This part sits on the back of a data glove and receives the electronics module, which is pushed on and turned 60 degrees anticlockwise, seen from above; 600 are needed a year. Sizes are from the lock's axis and down from the module's flat underside. The module carries a 13 mm stud with two lugs, 18.6 mm across and 6 wide, their upper faces 3.1 mm down and lower faces 4.6. Four V-tipped ribs, 1.4 mm thick with 30 degree flanks, stand at 0, 90, 180 and 270 degrees on a 34 mm circle, tips 5 mm down; 0 is toward the fingertips. Once turned home, the lugs point to 0 and 180 degrees. The glove lies 6.5 mm down at the axis and falls about 2 mm more, 25 mm out to the side. The module's low wing sweeps over the rear little-finger corner as it turns. The module is a measuring datum: it may not rock under 174 N mm, nor turn loose by itself.

Play here would show as finger movement, so the plate must preload the module. A 22 mm hub carries a 1.6 mm deck with a keyhole, and the lugs turn beneath it to two end stops.

Round the hub a 1 mm flange, 45 x 46.5 mm, follows the hand and acts as the spring. Four ramped seats lift the ribs' contact by 0.5 mm. I estimate 50 N in all when new, which keeps every rib in contact up to 50 × 17 / 2 = 425 N mm. Two opposite seats have notches 0.4 mm deep, so the module clicks home and stays. The flange remains strained, and PA12 held like that loses about half its force within months. That leaves 25 N, or 212 N mm, which still holds the module against 174. A lift of 0.25 mm would start at 25 N and fall to 12.5 N, or 106 N mm, and the module would come to rock. How much really goes still needs a test.

Stitch holes of 1.4 mm run 2 mm inside the edge, left out near the seats. The rear little-finger corner is rounded to 20 mm to clear the wing.

PA12 is tough enough to flex. Printing it in powder forms the undercut deck and the curved flange in one piece without slides.

CAD program (FreeCAD, mm):

```python
"""Bayonet plate. Sewn to the glove through its flange. The lugs turn under its deck and pull on it, while the module's ribs spring the flange down.

The lock's axis stands at x = 0, y = 0.5, and the module's flat underside lies at z = 17.
x runs toward the fingertips, y toward the thumb, z up out of the back of the hand.
"""

import math

import FreeCAD as App
import Part
from FreeCAD import Vector

WALL = 1.6
PRINT_PLAY = 0.25
UNDER = 17
BAYONET_Y, BAYONET_TURN = 0.5, 60
STUD_D = 13
STUD_HEIGHT = 4.6
STUD_LUG = (18.6, 6, 1.5)
PLATE_D, PLATE_WALL, PLATE_DECK = 22, 1, 1.6
PLATE_OUTLINE = ((24, -20.5, 8), (24, 26, 8), (-21, 26, 8), (-21, -20.5, 20))  # cut away where the wing swings over it
STITCH_D, STITCH_EDGE, STITCHES = 1.4, 2, 36
FOOT_R = 17
FOOT_Z = 12
FOOT_FLANK = 30
SEAT, SEAT_RAMP, SEAT_PRELOAD = (4, 3.2), 3, 0.5  # each of the module's ribs rides up a ramp onto a seat; together they press the flange down with 50 N when new, and about 25 N once it has crept
SEAT_HUMPS = (0, 0.4, 0, 0.4)  # the two side seats are notched, and let go at about 0.7 N m when new
CLOTH = 0.8
ARCH, ARCH_Y, ARCH_Z = 86, 3, -0.7
STALL_HALF = 10.4
BACK_SHARE = 0.4  # the back of the hand is flatter than the knuckles
SLEEVE = (  # x, v from, v to, w from, w to, corner, fullness, share of the arch
    (-50, -36, 24, -20, 21, 29, 2.2, 0),
    (-44, -36, 25, -21.5, 19.5, 29, 2.2, 0),
    (-34, -39, 30, -23.5, 13, 28, 2.1, 0.35),
    (-20, -43.6, 40, -24, STALL_HALF, 27, 2.1, BACK_SHARE),
    (-4, -44, 46, -24, STALL_HALF, 27, 2.1, BACK_SHARE),
    (16, -44, 48, -23, STALL_HALF, 26, 2.1, 0.55),
    (27, -45.5, 48, -17, STALL_HALF, 19, 2.4, 0.95),
    (36, -47.2, 48, -12.3, STALL_HALF, 11, 3, 1),
    (42, -47.5, 48, -12, STALL_HALF, 11, 3, 1))
INNER = tuple((x, v0 + CLOTH, v1 - CLOTH, *more) for x, v0, v1, *more in SLEEVE)  # the glove's layer under the plate, 0.8 narrower on each side
UP = Vector(0, 0, 1)


def tan(angle):
    return math.tan(math.radians(angle))


def sin(angle):
    return math.sin(math.radians(angle))


def cos(angle):
    return math.cos(math.radians(angle))


def outline(points, inset=0):
    """A wire through the corners (x, y, corner radius)."""
    wire = Part.makePolygon([Vector(x, y, 0) for x, y, radius in (*points, points[0])])
    if inset:
        wire = wire.makeOffset2D(-inset, 2).Wires[0]
    corners = [vertex.Point for vertex in Part.Face(wire).OuterWire.OrderedVertexes]
    rounds = []
    for k, at in enumerate(corners):
        radius = min(points, key=lambda p: math.hypot(p[0] - at.x, p[1] - at.y))[2] - inset
        back = (corners[k - 1] - at).normalize()
        ahead = (corners[(k + 1) % len(corners)] - at).normalize()
        center = at + (back + ahead) * radius
        rounds.append((at + back * radius, center - (back + ahead).normalize() * radius, at + ahead * radius))
    edges = []
    for before, after in zip(rounds, rounds[1:] + rounds[:1]):
        edges += [Part.LineSegment(before[2], after[0]).toShape(), Part.Arc(*after).toShape()]
    return Part.Wire(edges)


def foot_seat(hump):
    # A ramp and a seat for one of the module's ribs, with a V notch if it has a hump
    (width, length), level, flank = SEAT, FOOT_Z + SEAT_PRELOAD, hump / tan(FOOT_FLANK)
    notch, start, root = [(flank, level + hump), (0, level), (-flank, level + hump)] if hump else [], -length / 2 - SEAT_RAMP, STALL_HALF - 2
    side = [(start, FOOT_Z - 0.6), (start, root), (length / 2, root), (length / 2, level + hump), *notch, (-length / 2, level + hump)]
    profile = Part.makePolygon([Vector(FOOT_R - width / 2, y, z) for y, z in side + side[:1]])
    return Part.Face(profile).extrude(Vector(width, 0, 0))


def on_arch(x, v, w, share):
    """A point v along the arch of the knuckles and w out from it; with share 0 the arch is flat."""
    radius = ARCH / max(share, 1e-4)
    return Vector(x, ARCH_Y + (radius + w) * math.sin(v / radius), ARCH_Z - radius + (radius + w) * math.cos(v / radius))


def interval(values, at):
    """The index of the last of the rising values that is not above at."""
    return sum(value <= at for value in values) - 1


def between(rows, count):
    """Rows at even steps, on curves that pass through the given ones and never overshoot them."""
    rates = [[(q - p) / (b[0] - a[0]) for p, q in zip(a, b)] for a, b in zip(rows, rows[1:])]
    means = [[2 * p * q / (p + q) if p * q > 0 else 0 for p, q in zip(a, b)] for a, b in zip(rates, rates[1:])]
    slopes, out = [rates[0], *means, rates[-1]], []
    for i in range(count):
        x = rows[0][0] + (rows[-1][0] - rows[0][0]) * i / (count - 1)
        k = min(interval([row[0] for row in rows], x), len(rows) - 2)
        h = rows[k + 1][0] - rows[k][0]
        t = (x - rows[k][0]) / h
        out.append([(1 + 2 * t) * (1 - t) ** 2 * a + t * (1 - t) ** 2 * h * p + t * t * (3 - 2 * t) * b + t * t * (t - 1) * h * q
                    for a, b, p, q in zip(rows[k], rows[k + 1], slopes[k], slopes[k + 1])])
    return out


def section(x, v0, v1, w0, w1, corner, fullness, share, count=40):
    """Points round one section: flat above and below, with full round sides."""
    flat, fine = max((v1 - v0) / 2 - corner, 0), []
    for k in range(241):
        c, s = cos(1.5 * k - 90 + 0.01), sin(1.5 * k - 90 + 0.01)
        u, h = (math.copysign(abs(value) ** (2 / fullness), value) for value in (c, s))
        fine.append(Vector(math.copysign(flat, c) + u * ((v1 - v0) / 2 - flat), h * (w1 - w0) / 2, 0))
    fine = [Vector(0, (w0 - w1) / 2, 0), *fine[:-1], Vector(0, (w0 - w1) / 2, 0)]
    run = [0]
    for a, b in zip(fine, fine[1:]):
        run.append(run[-1] + (b - a).Length)
    spots = []
    for k in range(count):
        s = run[-1] * k / count
        i = interval(run, s)
        spots.append(fine[i] + (fine[i + 1] - fine[i]) * ((s - run[i]) / (run[i + 1] - run[i])))
    return [on_arch(x, (v0 + v1) / 2 + p.x, (w0 + w1) / 2 + p.y, share) for p in spots]


def last(rows, grow=0, past=0):
    """A smooth solid through rows, grown all round by grow; past draws out both ends."""
    rings = [section(*row) for row in between(rows, 14)]
    wires = []
    for i, ring in enumerate(rings):
        before, after, points = rings[max(i - 1, 0)], rings[min(i + 1, len(rings) - 1)], []
        shift = Vector(past * ((i == len(rings) - 1) - (i == 0)), 0, 0)
        for k, at in enumerate(ring):
            out = (ring[(k + 1) % len(ring)] - ring[k - 1]).cross(Vector(1, 0, 0)).normalize()
            run = after[k] - before[k]
            points.append(at + shift + out * (grow * math.hypot(1, run.dot(out) / run.x)))
        spline = Part.BSplineCurve()
        spline.interpolate(Points=points, PeriodicFlag=True, Parameters=[float(k) for k in range(len(points) + 1)])
        wires.append(Part.Wire([spline.toShape()]))
    return Part.makeLoft(wires, True, False, False, 8)


(span, width, thick), glove = STUD_LUG, last(INNER, CLOTH, 0.2)
deck, bore, eye = UNDER - STUD_HEIGHT + thick, span / 2 + 2 * PRINT_PLAY, STUD_D / 2 + PRINT_PLAY
axis = Vector(0, BAYONET_Y, 0)
stitch_line = outline(PLATE_OUTLINE, STITCH_EDGE)
stitches = stitch_line.discretize(Number=STITCHES + 1)[:-1]
seats = [foot_seat(hump).rotated(Vector(0, 0, 0), UP, 90 * n).translated(axis) for n, hump in enumerate(SEAT_HUMPS)]
stitches = [at for at in stitches if all(seat.distToShape(Part.Vertex(at + Vector(0, 0, STALL_HALF)))[0] > STITCH_D for seat in seats)]

plate = last(INNER, CLOTH + PLATE_WALL)
plate = plate.common(Part.Face(outline(PLATE_OUTLINE)).extrude(Vector(0, 0, UNDER)))
plate = plate.fuse([*seats, Part.makeCylinder(PLATE_D / 2, deck + PLATE_DECK, axis)])
plate = plate.cut(glove)

# keyhole through the deck, and the bore under it
slot = width + 3 * PRINT_PLAY
lid = Part.makeCylinder(PLATE_D / 2, UNDER - deck, Vector(0, 0, deck))
lid = lid.cut(Part.makeBox(2 * span, slot, UNDER, Vector(-span, -slot / 2, 0)))
lid = lid.cut(Part.makeCylinder(eye, UNDER))
hollow = Part.makeCylinder(bore, UNDER).cut(lid)
plate = plate.cut(hollow.rotated(Vector(0, 0, 0), UP, -BAYONET_TURN).translated(axis))

# an end stop ahead of each lug
stop = Part.makeBox(bore + 0.2 - (eye + 0.5), WALL - PRINT_PLAY, thick,
                    Vector(eye + 0.5, width / 2 + PRINT_PLAY, UNDER - STUD_HEIGHT))
plate = plate.fuse([stop.rotated(Vector(0, 0, 0), UP, angle).translated(axis) for angle in (0, 180)])

plate = plate.cut([Part.makeCylinder(STITCH_D / 2, UNDER, at) for at in stitches])

result = plate.removeSplitter()
Part.show(result)
```
